- Ties the ends of a sack gripper's two beams together, so that the frame stays square.
- The beams are aluminium profiles, 45 wide and 90 high, with their centres 200 mm apart.
- Datum: midway between the beams, at half their height. In each beam's end are two M8 threads, 20 deep, 22.5 above and below that height.
- Load: when the arm stops hard, one beam tries to lift past the other with 320 N.
- Nothing may stick out beyond the beams' sides or tops, where sacks and hoses pass.
- The gripper's mass comes off the payload.
- Dust and knocks; 400 a year.

The load is small and the shape flat, so this is a laser-cut plate of 6061-T6, then drilled, tumbled and anodised. There is no bend and no tool to pay for.

It measures 243 x 90, which keeps it 1 mm inside the beams' outer sides and level with their tops. The 15 mm thickness leaves an M8 x 30 screw 15 mm of thread in the profile, nearly two diameters in soft aluminium.

The middle does little work, so a window of 120 x 46 takes 0.22 kg out of 0.89. Two strips, 22 high, remain above and below. At 320 N each carries 160 N over half the window's length: 160 x 60 = 9,600 N mm on 1,210 mm³, or 8 MPa. The window's corners have a radius of 15, and the outer ones 5.

The part in CadQuery (millimetres):

```python
"""End plate. y points up, and the brief's datum lies at x = 0, y = -133."""

import cadquery as cq

CLEAR = {3: 3.4, 4: 4.5, 5: 5.5, 6: 6.6, 8: 9, 10: 11, 12: 13.5, 16: 17.5, 20: 22, 24: 26}
RAIL_W = 45
RAIL_H = 90
RAIL_Y = 100
RAIL_TOP = -88
END_T = 15

RAIL_EDGE = RAIL_Y + RAIL_W / 2
RAIL_MID = RAIL_TOP - RAIL_H / 2

window = (
    cq.Workplane("XY", origin=(0, RAIL_MID, 0))
    .rect(120, 46)
    .extrude(END_T)
    .edges("|Z")
    .fillet(15)
)

result = (
    cq.Workplane("XY", origin=(0, RAIL_MID, 0))
    .rect(2 * RAIL_EDGE - 2, RAIL_H)
    .extrude(END_T)
    .edges("|Z")
    .fillet(5)
    .cut(window)
    .faces(">Z")
    .workplane(origin=(0, RAIL_MID, END_T))
    .rarray(2 * RAIL_Y, RAIL_H / 2, 2, 2)
    .hole(CLEAR[8])
)
```
